- Job: stiffen the side wall of a carrier robot's hull where a suspension spring pushes up on a bracket outside it.
- Datum: the wall's inner face and the top of the floor.
- Wall: 6 mm aluminium sheet, 334 mm high, with an inside bend radius of 10 mm at the floor.
- Top: a flange lies on the wall and reaches 26 mm inward.
- Bracket: takes the spring's push 274 mm up. Its two M10 screws enter from inside at 268 mm up, 22 mm either side of the centre; their heads are 16 mm across and need a key.
- Load: 6.5 kN upward at full bump, 59 mm outside the datum face.
- Room: behind the bracket, electronics begin 99 mm in from the wall. To one side, a motor controller sits on the wall from 55 mm off the bracket's centre, and a bump stop's M8 nut stands on the floor 22 mm off it and 22 mm in.
- Dry interior; 100 a year.

The spring's offset puts 6.5 kN x 59 mm = 384 Nm into the wall. Even 150 mm of 6 mm sheet would see about 350 MPa, so the wall would yield.

A flat rib across the wall, laser cut from 12 mm 5052-H32 and welded in, carries the moment to floor and flange. About 82% of it goes down to the floor. With a depth of 50 mm that gives 315 Nm / 5000 mm³ = 63 MPa, highest on the free edge, away from the welds.

The 12 mm thickness leaves 8 mm between the rib and each screw head. Above the spring's push the moment is small, so the rib tapers from 50 to 26 mm and ends flush with the flange's inner edge. An 11 mm corner cut clears the bend at the floor. The same alloy as the hull makes it a plain weld.

The model, in CadQuery:

```python
"""Tub rib. Leads the spring's moment into floor and flange.

x is the distance from the robot's middle, y the height above the ground. The wall's inner face is at x = 244, the top of the floor at y = 506.
"""

import cadquery as cq

HULL_T = 6
HULL_R = 10
HULL_TOP = 840
TUB_X = 250
TUB_Z = 500
RIM_W = 32
RIB_T, RIB_DEPTH = 12, 50  # behind each spring's bracket
EYE_ON_HULL = (440, 780)

wall, floor, corner = TUB_X - HULL_T, TUB_Z + HULL_T, HULL_R + 1

result = (
    cq.Workplane("XY")
    .polyline(
        [
            (wall, floor + corner),
            (wall, HULL_TOP),
            (TUB_X - RIM_W, HULL_TOP),
            (wall - RIB_DEPTH, EYE_ON_HULL[1]),
            (wall - RIB_DEPTH, floor),
            (wall - corner, floor),
        ]
    )
    .close()
    .extrude(RIB_T)
)
```
